- It holds the fixed end of a ball screw and passes all its thrust, 1,470 N either way, to the slide's base.
- Datum: the screw's axis at the face toward the carriage; depths run toward the motor.
- Bearing: 10 x 26 x 12 mm, put in from the carriage's side and standing 0.2 mm out. A 36 x 27 mm plate clamps it, with four M3 screws on 28 x 19 mm entering 6.5 mm.
- A lock nut, 18 mm across, turns with the screw from 11.8 to 15.8 mm deep.
- Guide shafts: 12 mm, passing through at x = ±29. Around them, 19 mm bushings stand 4 mm out of the carriage, which stops against the datum face.
- Base: top 20 mm below the axis. At 7.5 mm depth it offers M5 screws at x = ±10 and ±30, rising 6.5 mm, and 5 mm dowel holes at x = ±20.
- Room: a payload passes 16.5 mm above the axis; the coupling starts 24.5 mm deep.
- 3,000 a year.

Seat and shaft bores must line up, so the block is milled from 6061-T6 with all three cut in one set-up.

It is 15 mm thick. The bearing's seat is 11.8 mm deep, which leaves the bearing 0.2 mm proud for its clamp plate and a 3.2 mm web behind it. The web's window is 19 mm, so the lock nut turns freely. The shoulder is 3.5 mm wide. No spanner fits that window, so the nut has to be tightened before the block goes on.

Recesses of 19.5 x 4.5 mm let the bushings' ends in, and the carriage meets the flat face.

Dowels pressed 8 mm deep take the thrust. The four M5 screws hold against tipping over the chamfered foot: 1,470 x 20 / 7.2 / 4 = 1,020 N each.

The top is 15.5 mm above the axis, 1 mm under the payload.

The model, in build123d:

```python
"""Bearing block. Carries the screw's thrust bearing. The carriage's side is -z."""

import math
from build123d import *

WIDTH = 80
AXIS = 40  # height of the screw and the guide shafts
EDGE = 0.3  # broken edges
LEAD_IN = 0.5  # mouths of bores, ends of shafts
PITCH = {2.5: 0.45, 3: 0.5, 5: 0.8, 6: 1.0}
CELL = 20
CELL_X = [CELL * (k - 1.5) for k in range(4)]
GUIDE = 12
GUIDE_X = 29
BLOCK = 15
BLOCK_TOP = 15.5
BLOCK_HEIGHT = AXIS + BLOCK_TOP - CELL
BLOCK_THREAD = 7.7
BLOCK_DRILL = 8.9
DOWEL, DOWEL_X, DOWEL_IN, DOWEL_FIT = (5, 12), 20, 8, 0.01  # tight in the block and a push fit in the base
DOWEL_REAM, DOWEL_DRILL = DOWEL_IN + 0.5, (4.8, DOWEL_IN + 1.5)
THRUST_BEARING = (10, 26, 12)
BEARING_WINDOW = 19
NIP = 0.2
RETAINER_SCREWS = (28, 19)
RETAINER_THREAD = 7.5
RETAINER_DRILL = 9
THRUST_SEAT = (THRUST_BEARING[1], THRUST_BEARING[2] - NIP)
BUSHING_ROOM = (19.5, 4.5)  # in the block, for the bushings' ends
SIDES = (-1, 1)


def slope(degrees):
    return math.tan(math.radians(degrees))


def turned(profile):
    """A solid of revolution about z from (radius, z) corners."""
    with BuildPart() as part:
        with BuildSketch(Plane.XZ):
            Polygon(*profile, align=None)
        revolve(axis=Axis.Z)
    return part.part


def bore(d, depth, lead_in=LEAD_IN):
    """A flat-bottomed hole from z = 0 downward, with a chamfered mouth."""
    return turned([(0, 0), (0, -depth), (d / 2, -depth), (d / 2, -lead_in), (d / 2 + lead_in, 0)])


def tapped(d, thread, drill):
    """A blind tapped hole from z = 0 downward: thread, core hole and drill point."""
    core = (d - PITCH[d]) / 2
    point = core / math.tan(math.radians(59))
    return turned([(0, 0), (0, -drill - point), (core, -drill), (core, -thread), (d / 2, -thread), (d / 2, -EDGE), (d / 2 + EDGE, 0)])


def dowel_hole():
    """A blind reamed hole from z = 0 downward, with the drill's room under it."""
    r, core, drill = (DOWEL[0] - DOWEL_FIT) / 2, DOWEL_DRILL[0] / 2, DOWEL_DRILL[1]
    return turned([(0, 0), (0, -drill - core / slope(59)), (core, -drill), (core, -DOWEL_REAM), (r, -DOWEL_REAM), (r, -EDGE), (r + EDGE, 0)])


def underside(z=0):
    """The plane whose normal points down, with x kept."""
    return Plane((0, 0, z), x_dir=(1, 0, 0), z_dir=(0, 0, -1))


def rims(part, axis=Axis.Z):
    """The outlines of a prism's two end faces."""
    faces = part.faces().sort_by(axis)
    return faces[0].outer_wire().edges() + faces[-1].outer_wire().edges()


def quarters(x, y):
    return [(x, y), (-y, x), (-x, -y), (y, -x)]


GUIDES = [(side * GUIDE_X, 0) for side in SIDES]
RETAINER_HOLES = [(a * RETAINER_SCREWS[0] / 2, b * RETAINER_SCREWS[1] / 2) for a, b in quarters(1, 1)]


def block_blank(top, height, length, broken):
    """z from -length / 2 to length / 2, its top that far above the axis; the edges of the two faces across broken are chamfered."""
    with BuildPart() as part:
        with Locations((0, top - height / 2)):
            Box(WIDTH, height, length)
        chamfer(rims(part.part, broken), EDGE)
    return part.part


with BuildPart() as part:
    add(block_blank(BLOCK_TOP, BLOCK_HEIGHT, BLOCK, Axis.Z))
    with Locations(underside(-BLOCK / 2)):
        add(bore(*THRUST_SEAT, EDGE), mode=Mode.SUBTRACT)
        Hole(BEARING_WINDOW / 2)
        with Locations(*RETAINER_HOLES):
            add(tapped(3, RETAINER_THREAD, RETAINER_DRILL), mode=Mode.SUBTRACT)
        with Locations(*GUIDES):
            add(bore(*BUSHING_ROOM, EDGE), mode=Mode.SUBTRACT)
    with Locations(underside(BUSHING_ROOM[1] - BLOCK / 2)), Locations(*GUIDES):
        add(bore(GUIDE, BLOCK), mode=Mode.SUBTRACT)
    with Locations(Location((0, CELL - AXIS, 0), (90, 0, 0))):
        with Locations(*[(x, 0) for x in CELL_X]):
            add(tapped(5, BLOCK_THREAD, BLOCK_DRILL), mode=Mode.SUBTRACT)
        with GridLocations(2 * DOWEL_X, 0, 2, 1):
            add(dowel_hole(), mode=Mode.SUBTRACT)

result = part.part
```
